Two upright plates, 15 mm thick and 66 mm apart, carry a tractor's top link on a pin near their upper end. Alone, each is weak sideways. We need a piece that makes them act as one mast.

Take the pin's centre as datum. The beam they stand on has its top face 300 below. The plates' rear edge runs from about 62 behind the pin, at 99 below it, to about 110 behind, at 280 below. At 99 below, their front edge is about 22 ahead. The link's end swings round the pin and needs 60 mm of radius free.

On a bump the link pulls 27 kN and can stand 5 degrees aside, which puts 2.4 kN across the mast. Work outdoors, painted with the frame. Quantity: 40 a year.

The bridge has to carry shear between the two plates, so that one is pulled while the other is pushed. A sheet along their rear edges does that. At the sheet's foot, 280 below the pin and with the plates' middles 81 apart, the pull and the push are 2.4 kN x 280 / 81 = 8.3 kN each. All of it passes through the sheet's 181 of height, so the shear is 8.3 kN / 181 mm = 46 N/mm, only 9 MPa in 5 mm sheet, and mild steel is enough.

I laser cut a strip 66 wide, the exact gap, and fold it once. The long leg follows the plates' slanting rear edge for 181 of height. The short leg, 60 long, turns forward and closes the top 99 below the pin, outside the link's swing. Both lie inside the plates' outline, which leaves a ledge for fillet welds.

The lower end stops about 19 above the beam, so the bridge doesn't have to be fitted to it and water runs out. The fold has an outer radius of 10.

CAD program (build123d, mm):

```python
"""Mast bridge. x runs across from midway between the plates, y forward and z up; the pin's centre is at y = 1240, z = 1165."""

from math import radians, tan
from build123d import *

DECK_Z = 865  # top of the cross beams
HITCH_GAP = 66
Z = Vector(0, 0, 1)


def outline(*corners):
    """A face through corners (u, v) or (u, v, radius)."""
    points, edges, ends = [Vector(*c[:2]) for c in corners], [], []
    for k, corner in enumerate(corners):
        here = points[k]
        back, ahead = (points[k - 1] - here).normalized(), (points[(k + 1) % len(points)] - here).normalized()
        reach = corner[2] / tan(radians(back.get_angle(ahead) / 2)) if len(corner) > 2 else 0
        ends.append((here + back * reach, here + ahead * reach, -back))
    for k, (start, end, heading) in enumerate(ends):
        if (start - ends[k - 1][1]).length > 1e-6:
            edges.append(Edge.make_line(ends[k - 1][1], start))
        if (end - start).length > 1e-6:
            edges.append(Edge.make_tangent_arc(start, heading, end))
    face = Face(Wire(edges))
    return face if face.normal_at().Z > 0 else -face


def beside(path, gap):
    """The open path moved to its left by gap; its corner radii follow."""
    points, moved = [Vector(*c[:2]) for c in path], []
    for k, corner in enumerate(path):
        a = (points[max(k, 1)] - points[max(k, 1) - 1]).normalized()
        b = (points[k + 1] - points[k]).normalized() if k + 1 < len(path) else a
        at = points[k] + Z.cross(a + b) * (gap / (1 + a.dot(b)))
        moved.append((at.X, at.Y, *[r - gap * (1 if a.cross(b).Z > 0 else -1) for r in corner[2:]]))
    return moved


def folded(t, *path):
    """The section of a sheet that lies to the left of the path; the radii are those of the path's own face."""
    return outline(*path, *beside(path, t)[::-1])


t = 5
with BuildPart() as bridge:
    extrude(Plane.YZ * folded(t, (1245, 1066), (1185, 1066, 2 * t), (1142, DECK_Z + 20)), HITCH_GAP / 2, both=True)

result = bridge.part
```
